Each objective of a stereo microscope must be shifted sideways by fractions of a millimetre until both eyes' images merge. This part carries the objective during that adjustment and keeps it square to its light path afterwards.

- Objective cell: M10 x 0.5 external thread, screwed in for focus; it weighs about 10 g.
- Seat: a flat shoulder above, around a 10.5 mm hole, at the end of a 13 mm bore at least 6.5 mm deep.
- Shift: 0.25 mm in any direction.
- Screws: two M2.5 set screws press 2.5 mm below the seat, 45° either side of outward. They lean 6.5° toward the seat.
- Spring: 3 mm wide, about 10 N, pressing outward at the same height. It lies square to the turret's axis, from which the light path leans out 6.5°.
- Nothing else holds the part against its seat.
- Indoors; 40,000 a year.

Screws and spring act sideways, yet the ring must also stay up against its seat. A cone does both. The outside narrows from 12.5 mm at the seat to 11.4 mm at the lower end, a slope of 6.5° a side, so every sideways push also lifts the ring. The spring's 10 N is balanced by about 7 N on each screw. Together they lift with (10 + 7 + 7) x sin 6.5° = 2.7 N, against a cell that weighs about 0.1 N.

The slope equals the light path's lean. The side that faces the spring is therefore parallel to the turret's axis, and the straight spring bears on it squarely.

The 12.5 mm top leaves 0.25 mm all round in the 13 mm bore and overlaps the seat by 1 mm. A height of 5 mm gives ten turns of the M10 x 0.5 thread, which keep the cell from tilting.

Cone, thread and seat are turned from brass bar in one chucking, so they share an axis.

CAD program (FreeCAD, mm):

```python
"""Centring ring."""

from math import radians, tan

import FreeCAD as App
import Part
from FreeCAD import Vector

TOE = 6.5
CELL_M = 10
CENTRING_D = 12.5
CENTRING_H = 5
CENTRING_R = (CENTRING_D - CENTRING_H * tan(radians(TOE))) / 2  # at half its height; its cone holds it up to the seat

base = Vector(0, 0, -CENTRING_H)
cone = Part.makeCone(2 * CENTRING_R - CENTRING_D / 2, CENTRING_D / 2, CENTRING_H, base)
bore = Part.makeCylinder(CELL_M / 2, CENTRING_H, base)

result = cone.cut(bore)
Part.show(result)
```
